Needed: the foremost sleeve of a robot spindle's body, which receives the swivelling head. All distances run rearward from its front face.

- Head's neck: M32x1 as far as 7 mm, then a 30 mm pilot to 14.5 mm, with a 1.5 mm O-ring in a groove from 10.5 to 12.6. Setting the head's angle moves all this 0.5 mm either way.
- A lock nut presses on the front face with 4.7 kN.
- Next sleeve: its front face lies at 15.5 mm. It has a 38 mm bore for a pilot 2.5 mm long, then M37x1. Both sleeves are 41.5 mm outside. The joint is tightened to 50 N·m.
- A drive coupling runs through the middle, and a 24 mm threaded ring must pass for service.

The head must stand true to the body. Oil mist and dust outside; 400 a year.

The piece is an adapter between two threads, and its real task is to keep the head in line. So I turn the spigot, the outside and the 30 mm pilot bore in one chucking, from stainless 303.

The front thread runs into a relief that ends at 9 mm. That leaves 2 mm beyond the neck's thread, so the head can be screwed in half a turn without bottoming. A 20 degree cone then leads the O-ring down into the 30 mm bore. The M32 thread is wider than the O-ring, which therefore passes it without being cut.

The 30 mm bore simply carries on to the rear end, and the 24 mm ring passes with room to spare. Behind the 15.5 mm body comes a 9.5 mm spigot: pilot, a 2 mm relief of 35.6 mm, and 5 mm of M37x1. The thinnest wall, at that relief, is 2.8 mm.

The model, in build123d:

```python
"""Head sleeve."""

from math import hypot, radians, tan
from build123d import *

SLIP = 0.02  # play of a pilot or a seat
EDGE = 0.3
LEAD_IN = 0.5
THREAD_START = 0.7
RELIEF_W, RELIEF_OVER = 2, 0.2  # behind threads
BODY_D = 41.5  # outside, flush with the next sleeve
HEAD_SLEEVE_X = 53.5
FRONT_SLEEVE_X = 69
SEAM, FINE_SEAM = 0.4, 0.15
JOINT_D, JOINT_THREAD_L, JOINT_RELIEF_D = 37, 5, 35.6
PILOT_D, PILOT_L, SEALED_PILOT_L = 38, 2.5, 6
SEAL_LEAD_L, SEAL_LEAD_ANGLE = 1.3, 20  # the lead-in for an O-ring, to ISO 3601-2
NECK_THREAD_D, NECK_THREAD_X = 32, 60.5
NECK_PILOT_D = 30
SPIGOT_L, SEALED_SPIGOT_L = (pilot + RELIEF_W + JOINT_THREAD_L for pilot in (PILOT_L, SEALED_PILOT_L))


def corners(outline):
    """An outline's points as (diameter, z), with its chamfers worked in."""
    points = []
    for k, (d, z, *size) in enumerate(outline):
        if not size:
            points.append((d, z))
            continue
        for other in (outline[k - 1] if k else None, outline[k + 1] if k + 1 < len(outline) else None):
            if other is None:
                inward = -1 if isinstance(outline, Outside) else 1
                points.append((d + 2 * size[0] * inward, z))
            else:
                share = size[0] / hypot((other[0] - d) / 2, other[1] - z)
                points.append((d + (other[0] - d) * share, z + (other[1] - z) * share))
    return points


class Outside(list):
    """The outer outline of a turned piece; a chamfer at its end runs toward the axis."""


def half_section(outside, inside=None):
    """The face that is revolved about Z."""
    outer = corners(outside)
    inner = corners(inside) if inside else [(0, outer[0][1]), (0, outer[-1][1])]
    with BuildSketch(Plane.XZ) as face:
        Polygon(*dict.fromkeys((d / 2, z) for d, z in inner + outer[::-1]), align=None)
    return face.sketch


def groove_section(groove, opens_to):
    d, z0, z1 = groove
    return half_section([(max(d, opens_to), z0), (max(d, opens_to), z1)], [(min(d, opens_to), z0), (min(d, opens_to), z1)])


def spigot(shoulder, way, pilot=PILOT_L):
    """The male half of a body joint, from its shoulder outward."""
    step = shoulder + way * pilot
    return [(PILOT_D - SLIP, shoulder), (PILOT_D - SLIP, step - way * LEAD_IN), (JOINT_D, step),
            (JOINT_D, step + way * (RELIEF_W + JOINT_THREAD_L), THREAD_START)][::way]


def spigot_relief(shoulder, way, pilot=PILOT_L):
    return (JOINT_RELIEF_D, *sorted((shoulder + way * pilot, shoulder + way * (pilot + RELIEF_W))))


def seal_lead(d, mouth, way):
    """The cone that leads an O-ring into the bore d."""
    return [(d + 2 * SEAL_LEAD_L * tan(radians(SEAL_LEAD_ANGLE)), mouth), (d, mouth + way * SEAL_LEAD_L)]


HEAD_SLEEVE_L = FRONT_SLEEVE_X - HEAD_SLEEVE_X
HEAD_SLEEVE_OUT = Outside([(BODY_D, 0, SEAM), (BODY_D, HEAD_SLEEVE_L, FINE_SEAM), *spigot(HEAD_SLEEVE_L, 1)])
HEAD_SLEEVE_STEP = NECK_THREAD_X + 2 - HEAD_SLEEVE_X
HEAD_SLEEVE_IN = [(NECK_THREAD_D, 0, EDGE), (NECK_THREAD_D, HEAD_SLEEVE_STEP), *seal_lead(NECK_PILOT_D, HEAD_SLEEVE_STEP, 1),
                  (NECK_PILOT_D, HEAD_SLEEVE_L + SPIGOT_L, LEAD_IN)]
HEAD_SLEEVE_RELIEF = (NECK_THREAD_D + RELIEF_OVER, HEAD_SLEEVE_STEP - RELIEF_W, HEAD_SLEEVE_STEP)

with BuildPart() as sleeve:
    revolve(half_section(HEAD_SLEEVE_OUT, HEAD_SLEEVE_IN), Axis.Z)
    revolve(groove_section(spigot_relief(HEAD_SLEEVE_L, 1), BODY_D), Axis.Z, mode=Mode.SUBTRACT)
    revolve(groove_section(HEAD_SLEEVE_RELIEF, NECK_PILOT_D), Axis.Z, mode=Mode.SUBTRACT)

result = sleeve.part
```
